The cutting motor of a robotic mower needs a mount that also keeps water out. Datum: the underside of the chassis floor on the motor's axis, z up.

- The floor has a round well, 65 mm across at the mouth and narrowing by 1.5° per side, 82 mm deep. Screw bosses for 4.8 mm screws lie at x = ±43.5.
- The motor is 48 mm across and 36 mm long. Its lower face must sit at z = 35.5. It has a spigot 15.9 mm across and 2 mm long, and three M3 holes on a 30 mm circle. Its 8 mm shaft points down.
- On the shaft turns a plate 54 mm across, from z = 21.5, with a raised rim up to z = 30.5. The rim's inside is 49 mm across.
- A guard under the floor leaves a hole of 101 mm.
- The shaft seal is 8 × 16 × 5 mm, and a 68 × 2 mm O-ring is in stock.

Peak torque is 0.15 N m. Wet clippings fly up from below. 50,000 a year.

An upside-down cup does both jobs: the motor stands dry on its roof, and the turning plate has room inside. I mould it in glass-filled polypropylene, which is stiff and takes up hardly any water. The torque is small, about 0.15 / 0.015 / 3 = 3.3 N at each motor screw.

The cup follows the well's 1.5° taper with 0.2 mm of play. Its wall is 2.6 mm and its roof 3 mm thick. The flange under the floor is 4 mm thick, has two screw ears 99 mm overall and so passes the guard's hole. Its groove, 1.5 mm deep, squeezes the O-ring against the floor.

Water meets two barriers at the shaft. A ring hangs from the roof inside the plate's rim, overlaps it by 4.5 mm and leaves about 2 mm of air, so clippings meet a bend first. Behind it the lip seal sits in a boss under the roof. The three motor screws pass through the roof outside this seal, so each needs a nylon sealing washer under its head. A shallow recess on top centres the motor's spigot.

CAD program (CadQuery, mm):

```python
"""Motor housing. The origin is on the lawn, on the motor's axis; the underside of the chassis floor is at z = 72."""

import math
import cadquery as cq

WALL = 3
SKIN = 2.5
FLOOR_Z = 72
TUB_DRAFT = 1.5
BIG, MID, SMALL = 4.8, 3.5, 2.9
CLEAR = {BIG: 5.4, MID: 4, SMALL: 3.2}
SEAT_D = 16
SEAT_W = 5
ADAPTOR_Z = 93.5
CUTTER_Z = 107.5
CUTTER_PCD = 30
WELL_R = 32.5
HOUSING_T = 4
HOUSING_SCREW_X = 43.5
ORING = (68, 2)


def slope(degrees):
    return math.tan(math.radians(degrees))


def turned(*points):
    """Revolves the outline (r, z) about Z."""
    return cq.Workplane("XZ").polyline(points).close().revolve(360, (0, 0, 0), (0, 1, 0))


CUTTER_SEAL_Z = CUTTER_Z - WALL - SEAT_W - 0.5
ORING_DEEP = 1.5

z, roof, groove = FLOOR_Z - HOUSING_T, CUTTER_Z - WALL, ORING[0] / 2
r0, r1 = WELL_R - 0.2, WELL_R - 0.2 - (CUTTER_Z - FLOOR_Z) * slope(TUB_DRAFT)
well_r = r0 - SKIN
seat_r = SEAT_D / 2
boss_r = (SEAT_D + 5) / 2

flange = cq.Workplane("XY", origin=(0, 0, z))
housing = (
    flange.circle(groove + 5).extrude(HOUSING_T)
    .union(flange.slot2D(2 * HOUSING_SCREW_X + 12, 12).extrude(HOUSING_T))
    .union(turned((0, FLOOR_Z), (r0, FLOOR_Z), (r1, CUTTER_Z - 0.8), (r1 - 0.8, CUTTER_Z), (0, CUTTER_Z)))
    .cut(turned((0, z), (well_r, z), (well_r - (roof - z) * slope(TUB_DRAFT), roof), (0, roof)))
    .cut(turned((groove, FLOOR_Z - ORING_DEEP), (groove + 2.7, FLOOR_Z - ORING_DEEP), (groove + 2.7, FLOOR_Z), (groove, FLOOR_Z)))
    .union(turned((20.4, roof), (20.6, ADAPTOR_Z + 4.5), (22.6, ADAPTOR_Z + 4.5), (22.8, roof)))  # labyrinth ring
)

# seal boss and its stepped bore
housing = housing.union(
    turned(
        (0, roof),
        (boss_r, roof),
        (boss_r - (roof - CUTTER_SEAL_Z) * slope(0.75), CUTTER_SEAL_Z),
        (0, CUTTER_SEAL_Z),
    )
).cut(
    turned(
        (0, CUTTER_SEAL_Z),
        (seat_r + 0.4, CUTTER_SEAL_Z),
        (seat_r, CUTTER_SEAL_Z + 0.4),
        (seat_r - 0.01, CUTTER_SEAL_Z + 0.4),
        (seat_r - 0.01, CUTTER_SEAL_Z + SEAT_W),
        (seat_r - 2, CUTTER_SEAL_Z + SEAT_W),
        (seat_r - 2, CUTTER_Z - 2.1),
        (seat_r, CUTTER_Z - 2.1),
        (seat_r, CUTTER_Z),
        (0, CUTTER_Z),
    )
)

# screw holes
cutter_screws = (
    cq.Workplane("XY", origin=(0, 0, roof))
    .polarArray(CUTTER_PCD / 2, 90, 360, 3)
    .circle(3.4 / 2)
    .extrude(WALL)
)
housing_screws = (
    flange.pushPoints([(HOUSING_SCREW_X, 0), (-HOUSING_SCREW_X, 0)])
    .circle(CLEAR[BIG] / 2)
    .extrude(HOUSING_T)
)
result = housing.cut(cutter_screws).cut(housing_screws)
```
